Needed 300 times a year, this part closes the bevel differential of an AGV axle and carries one end of it in a 32007 tapered bearing with a 35 mm bore. Along the wheel axis from the differential's centre, the case ends at 41 mm with a 128 mm flange and an 82 mm register 3.5 mm deep, eight M8 screws on 112 mm (from 22.5°) pass through into the crown wheel, a side gear's 50 mm washer bears at 30.6 mm inside the case's 62 mm bore, its 32 mm hub reaches 35 mm, and the bearing lies from 47 to 65 mm round a 25.8 mm half shaft. It turns at 75 rpm in semi-fluid grease, and the crown wheel pushes it toward the bearing with up to 4.1 kN.

The bearing seat must run true to the case, so seat and register are ground in one holding. The part is turned from C45 bar.

The register is 81.97 mm across and 3 mm long, so the flange and not the register's end meets the case. That flange is 5 mm thick and 128 mm across, clamped by the crown wheel's screws. A 52 mm nose reaches in to 30.6 mm and backs the washer out to its rim.

On the other side a 45 mm shoulder passes the thrust to the bearing. The journal is 35.03 mm, a tight fit, because nothing clamps the ring along the shaft. A 32.2 mm bore, 36 mm from the centre at its floor, pilots the gear's hub. The 26 mm bore beyond clears the half shaft and leaves 4.5 mm of wall under the bearing.

The model, in CadQuery:

```python
"""Differential lid."""

import cadquery as cq

TIGHT = 0.03  # n6 or N7 at a ring that only its fit holds
SPIGOT = 0.03  # play of a centring spigot
CLEAR = {4: 4.5, 5: 5.5, 6: 6.6, 8: 9}
B32007_BORE, B32007_WIDTH = 35, 18
CASE_JOURNAL = B32007_BORE + TIGHT
CASE_BEARING_Z = 47
SEAL_BORE = 45
JOURNAL_D = 26
CROWN_BACK = 36
CROWN_HOLES_CIRCLE, CROWN_HOLES_COUNT, CROWN_HOLES_START = 112, 8, 22.5
SIDE_GEAR_BACK = 29
THRUST_T = 1.5
END_PLAY = 0.1
SIDE_SEAT = SIDE_GEAR_BACK + END_PLAY + THRUST_T
SIDE_WASHER_D = 50
SIDE_HUB_D, SIDE_HUB_TO, SIDE_HUB_PLAY = 32, 35, 0.2  # the hub centres the washer on the gear, and the gear in the case
CASE_FLANGE_D = 128
CASE_FLANGE_T = 5
CASE_MOUTH = CROWN_BACK + CASE_FLANGE_T
REGISTER_D, REGISTER_DEPTH = 82, 3


def corners(outline):
    """The (radius, z) points of a turned outline, with its chamfers cut."""
    plain = [cq.Vector(p[0] / 2, p[1]) for p in outline]
    points = []
    for k, p in enumerate(outline):
        around = (plain[k - 1], plain[(k + 1) % len(plain)])
        points += [plain[k] + (q - plain[k]).normalized() * p[2] for q in around] if len(p) > 2 else [plain[k]]
    return [(p.x, p.y) for p in points]


def journal(way):
    """The end of the case that carries a bearing, from its shoulder to the seat of the side gear's hub."""
    end = CASE_BEARING_Z + B32007_WIDTH - 0.5
    return [(SEAL_BORE, way * CASE_BEARING_Z), (CASE_JOURNAL, way * CASE_BEARING_Z), (CASE_JOURNAL, way * end, 0.8), (JOURNAL_D, way * end, 0.8), (JOURNAL_D, way * HUB_FLOOR, 0.5),
            (HUB_BORE, way * HUB_FLOOR), (HUB_BORE, way * SIDE_SEAT, 0.5)]


LID_FACE, HUB_BORE, HUB_FLOOR = CASE_MOUTH + CASE_FLANGE_T, SIDE_HUB_D + SIDE_HUB_PLAY, SIDE_HUB_TO + 1
DIFF_LID = [(SIDE_WASHER_D + 2, SIDE_SEAT, 0.5), (SIDE_WASHER_D + 2, CASE_MOUTH - REGISTER_DEPTH), (REGISTER_D - SPIGOT, CASE_MOUTH - REGISTER_DEPTH, 0.5), (REGISTER_D - SPIGOT, CASE_MOUTH),
            (CASE_FLANGE_D, CASE_MOUTH, 0.5), (CASE_FLANGE_D, LID_FACE, 0.5), (SEAL_BORE, LID_FACE), *journal(1)]

lid = (
    cq.Workplane("XZ")
    .polyline(corners(DIFF_LID))
    .close()
    .revolve(360, (0, 0, 0), (0, 1, 0))
    .copyWorkplane(cq.Workplane("XY", origin=(0, 0, LID_FACE)))
    .polarArray(CROWN_HOLES_CIRCLE / 2, CROWN_HOLES_START, 360, CROWN_HOLES_COUNT)
    .hole(CLEAR[8], CASE_FLANGE_T)
)

result = lid
```
